Under a quadcopter's rear arm, this part closes the lead channel, encloses the motor and keeps it from dropping out.

Datum: the arm's pivot axis and its seam with this part; the arm points to −y; sizes in mm.

- Pivot post, diameter 6.2, at the origin. The part's underside turns 130° on a pad of radius 4.3 and a ring of radius 5.6 to 6.6, both at z −2.25.
- Motor: diameter 8, axis (4.4,−58), rear end at z −11. Two 0.6 leads leave that end, and it needs cooling air. Its seat is a tube of the arm, diameter 10.2, that ends at z −3.
- Rotor shaft: axis (4.4,−65.5). Its head turns under a tube of the arm, diameter 5.2, and reaches z −4.45.
- Screws from below: 1.4 × 5 at (2.2,−24), and 1.4 × 10 at (−4.0,−65.5) and (12.8,−65.5).
- The arm's side walls, 1.0 thick, stand at x −3.2 and 7.6 near y −13.
- The ground lies at z −13.2.
- Knocks of 5 N come from below, on the cup under the rotor shaft. 200,000 a year.

The motor reaches 11 mm below the seam and the ground lies at 13.2 mm. So the cover is a shallow lid, 2.2 mm deep, with a cup under the motor and the rotor shaft that ends at 12.9 mm. That leaves 0.3 mm to the ground, the price of a 1.0 mm floor with room for the leads.

It is moulded in ABS and drawn straight down. Two low ribs in the cup stop 0.2 mm short of the motor's end. They keep it in its seat, and the leads pass between them. Three slots, 6.0 × 1.3 mm, open the cup's floor to the air, and a fourth lies in the lid beyond it.

The motor's seat sets the cup's width. At its top, the cup's outer radius at the motor's end is 6.3 mm, with a wall of 1.0 mm, which leaves 0.12 mm a side round the seat at z −3. Two mouldings need 0.1 mm, and a radius of 6.1 mm would overlap the seat by 0.02 mm. The centre of that end lies 8.7 mm from the rotor shaft at the top, and 9.2 mm at the foot. With 9.2 mm at the top too, the lid's rounded inside corner would overhang the cup as a lip 0.12 mm thick, and catch the core; at 8.7 mm the lip is only 0.01 mm thick.

Each screw head is sunk and bears on 1.0 mm of plastic. Two tabs at y −13 rise 1.2 mm into the arm and locate the narrow end with 0.1 mm of play. The root is cored by a ring-shaped groove, so it stays near wall thickness while its underside still runs flat on pad and ring.

CAD program (build123d, mm):

```python
"""Rear left cover."""

import functools
import math
from build123d import *

WALL = 1.0
DRAFT, RIB_DRAFT, INSIDE_R = 1.0, 0.7, 0.4
FIT = 0.1  # a side, where one moulding locates another
CLEAR_D = 1.6
HEAD_ROOM_D = 3.2
ARM_L = 65.5
ARM_HALF = 5.3
OFFSET = {"front": 5.9, "rear": 4.4}  # the beam lies outboard of the pivot
INNER_EDGE, OUTER_EDGE, BEND_Y = {"front": 0.6, "rear": -3.2}, {"front": 11.9, "rear": 7.6}, -28.0  # the beam near its root
KNUCKLE = {"front": [(11.9, -2.2), (9.3, 3.8), (2.6, 6.4)], "rear": [(7.6, 0.6), (3.4, 5.2)]}
ARM_TOP = 6.0
ARM_DRAFT = 2.0
COVER_DEPTH = 2.2
ROOT_R = 7.0
POST_R = 3.1
POST_PLAY = 0.1
PAD_R = 4.3
COVER_SCREW_Y, COVER_TAB_Y = -24.0, -13.0
POD = (10.1, 6.2, 9.8)  # egg: radius round the rotor shaft, radius at the motor's end, their distance
POD_CUP_TOP, POD_CUP_FOOT, POD_DEPTH = (6.7, 6.3, 8.7), (5.9, 5.5, 9.2), 12.9  # the top is wide enough for the motor's seat
POD_SCREW_X = 8.4
POD_VENT, POD_OUTLET_YS, POD_INLET_Y = (6.0, 1.3), (-1.8, 0.7, 3.2), -7.9  # air for the motor; y from the rotor shaft
MOTOR_L = 16.0
MOTOR_Z = ARM_TOP - WALL
MODULE = 0.3
PINION_TEETH = 9
GEAR_TEETH = 41
CENTRES = MODULE * (PINION_TEETH + GEAR_TEETH) / 2


def slope(angle):
    return math.tan(math.radians(angle))


def polar(r, angle):
    return (r * math.cos(math.radians(angle)), r * math.sin(math.radians(angle)))


def outline(points, radius=0.0, corners=None):
    """A face through these points, with all its corners rounded, or those named and their mirror images."""
    face = Face(Wire.make_polygon([(x, y, 0) for x, y in points]))
    face = face if face.normal_at().Z > 0 else Face(Wire.make_polygon([(x, y, 0) for x, y in reversed(points)]))
    chosen = [v for v in face.vertices() if corners is None or any(math.dist((abs(v.X), v.Y), c) < 0.01 for c in corners)]
    return face.fillet_2d(radius, chosen) if radius else face


def oblong(x0, x1, y0, y1, radius=0.0):
    return outline([(x0, y0), (x1, y0), (x1, y1), (x0, y1)], radius)


def egg(size, inset=0.0, at=(0, 0)):
    """Two circles and their tangents: the large one at `at`, the small one toward +y."""
    large, small, apart = size[0] - inset, size[1] - inset, size[2]
    (c, s), (x, y) = polar(1, math.degrees(math.asin((large - small) / apart))), at
    a, b = [(x + k * large * c, y + large * s, 0) for k in (-1, 1)], [(x + k * small * c, y + apart + small * s, 0) for k in (1, -1)]
    return Face(Wire([Edge.make_three_point_arc(a[0], (x, y - large, 0), a[1]), Edge.make_line(a[1], b[0]), Edge.make_three_point_arc(b[0], (x, y + apart + small, 0), b[1]), Edge.make_line(b[1], a[0])]))


def drafted(face, z0, z1, draft=DRAFT):
    """The face, laid at z0, drawn to z1; it narrows on the way by the draft angle."""
    with BuildPart() as solid:
        extrude(face.moved(Location((0, 0, z0))), amount=abs(z1 - z0), dir=(0, 0, z1 - z0))
        if draft:
            sides = [f for f in solid.faces() if abs(f.normal_at().Z) < 0.01]
            return solid.part.solid().draft(sides, Plane((0, 0, z0), z_dir=(0, 0, z1 - z0)), draft)
    return solid.part.solid()


def rounded(core, z):
    """A core with its edges at z rounded."""
    return core.fillet(INSIDE_R, core.edges().filter_by_position(Axis.Z, z - 0.01, z + 0.01))


def rib(x0, x1, y0, y1, z0, z1, draft=RIB_DRAFT):
    return drafted(oblong(min(x0, x1), max(x0, x1), min(y0, y1), max(y0, y1)), z0, z1, draft)


def peg(at, d, z0, z1, draft=RIB_DRAFT):
    """A round boss or core pin of diameter d at z0."""
    plane = Plane((at[0], at[1], z0), x_dir=(1, 0, 0), z_dir=(0, 0, z1 - z0))
    if not draft:
        return Solid.make_cylinder(d / 2, abs(z1 - z0), plane)
    return Solid.make_cone(d / 2, d / 2 - abs(z1 - z0) * slope(draft), abs(z1 - z0), plane)


def shaft_at(end):
    return (OFFSET[end], -ARM_L)


def motor_at(end):
    return (OFFSET[end], CENTRES - ARM_L)


def pod_screws(end):
    return [(OFFSET[end] + k * POD_SCREW_X, -ARM_L) for k in (1, -1)]


def cover_screw(end):
    return ((INNER_EDGE[end] + OUTER_EDGE[end]) / 2, COVER_SCREW_Y)


def beam_edges(end, inset=0.0):
    """From the bend in the beam's inner edge, round the pod's end, to the bend in its outer edge."""
    at_pod = [(OFFSET[end] + k * (ARM_HALF - inset), 6 - ARM_L) for k in (-1, 1)]
    inner = [(INNER_EDGE[end] + inset, BEND_Y)] if end == "rear" else []
    return [*inner, *at_pod, (OUTER_EDGE[end] - inset, BEND_Y)]


def beam(end):
    face = outline([*beam_edges(end), *KNUCKLE[end], (INNER_EDGE[end], 3)], 5, KNUCKLE[end][:-1])
    return face.fillet_2d(60, [v for v in face.vertices() if abs(v.Y - BEND_Y) < 0.01])


def arm_room(end, z1, inset=WALL):
    """The channel in an arm, or in its cover, and the hollow of the pod."""
    root = [(OUTER_EDGE[end] - inset, -2.8), (OUTER_EDGE[end] - inset - 2.4, 2.7), (4, 1), (INNER_EDGE[end] + inset, -2)] if end == "front" else [(OUTER_EDGE[end] - inset, -6), (2, -3), (INNER_EDGE[end] + inset, -3)]
    with BuildPart() as room:
        add([rounded(drafted(face, 0, z1, ARM_DRAFT), z1) for face in (outline([*beam_edges(end, inset), *root], 1.2), egg(POD, inset, shaft_at(end)))])
        add(peg((0, 0), 2 * ROOT_R - 0.4, 0, z1, -DRAFT), mode=Mode.SUBTRACT)
    return room.part


def pod_cup(end, inset):
    """The cup that hangs under a pod, round the motor."""
    with BuildPart() as cup:
        for size, z in ((POD_CUP_FOOT, inset - POD_DEPTH), (POD_CUP_TOP, inset - COVER_DEPTH)):
            with BuildSketch(Plane.XY.offset(z)):
                add(egg(size, inset, shaft_at(end)))
        loft()
        fillet(cup.edges().group_by(Axis.Z)[0], 1.5 - inset)
    return cup.part


def cover_recesses(end):
    """Room for the heads of the cover's three screws; those at the pod are open to the side."""
    rounds = [peg(at, HEAD_ROOM_D, -WALL, -COVER_DEPTH, 0) for at in (*pod_screws(end), cover_screw(end))]
    return [*rounds, *[rib(x, x + k * 3, y - HEAD_ROOM_D / 2, y + HEAD_ROOM_D / 2, -WALL, -COVER_DEPTH, 0) for (x, y), k in zip(pod_screws(end), (1, -1))]]


def cover_groove():
    """Cores out the cover's root."""
    with BuildPart() as groove:
        add(peg((0, 0), 2 * (ROOT_R - WALL - FIT), 0, WALL - COVER_DEPTH, ARM_DRAFT))
        add(peg((0, 0), 2 * PAD_R, 0, WALL - COVER_DEPTH, -ARM_DRAFT), mode=Mode.SUBTRACT)
    return groove.part


@functools.cache
def arm_cover(end):
    x, y = shaft_at(end)
    screws = (*pod_screws(end), cover_screw(end))
    with BuildPart() as cover:
        add([drafted(beam(end), 0, -COVER_DEPTH, ARM_DRAFT), drafted(egg(POD, 0, (x, y)), 0, -COVER_DEPTH, ARM_DRAFT), peg((0, 0), 2 * ROOT_R, 0, -COVER_DEPTH, ARM_DRAFT), pod_cup(end, 0)])
        add([arm_room(end, WALL - COVER_DEPTH), pod_cup(end, WALL), cover_groove()], mode=Mode.SUBTRACT)
        add([peg(cover_screw(end), HEAD_ROOM_D + 1.8, 0, WALL - COVER_DEPTH, 0), *[rib(at[0] + k * 0.9, x + k * (POD_CUP_TOP[0] - WALL + 0.1), y - 2.5, y + 2.5, 0, WALL - COVER_DEPTH, 0) for at, k in zip(screws, (1, -1))]])
        motor_y = motor_at(end)[1]
        add([rib(x + k * 1.8, x + k * 2.8, motor_y - 3, motor_y + 3, WALL - POD_DEPTH, MOTOR_Z - MOTOR_L - 2 * FIT, 0) for k in (1, -1)])  # these keep the motor in its seat
        for z, offsets in ((-POD_DEPTH, POD_OUTLET_YS), (-COVER_DEPTH, [POD_INLET_Y])):
            with BuildSketch(Plane.XY.offset(z)):
                with Locations(*[(x, y + offset) for offset in offsets]):
                    SlotOverall(*POD_VENT)
            extrude(amount=WALL, mode=Mode.SUBTRACT)
        for edge, k in ((INNER_EDGE[end], 1), (OUTER_EDGE[end], -1)):  # tabs that locate it in the arm
            add([rib(edge + k * 0.6, edge + k * 2.1, COVER_TAB_Y - 1.5, COVER_TAB_Y + 1.5, WALL - COVER_DEPTH, 0, 0), rib(edge + k * (WALL + FIT), edge + k * 2.1, COVER_TAB_Y - 1.5, COVER_TAB_Y + 1.5, 0, 1.2, 4)])
        add(cover_recesses(end), mode=Mode.SUBTRACT)
        add([*[peg(at, CLEAR_D, 0, -WALL, 0) for at in screws], peg((0, 0), 2 * (POST_R + POST_PLAY), 0, -COVER_DEPTH, 0), peg((0, 0), 2 * POST_R + 0.9, -COVER_DEPTH, 0.4 - COVER_DEPTH, 45)], mode=Mode.SUBTRACT)
    return cover.part


result = arm_cover('rear')
```
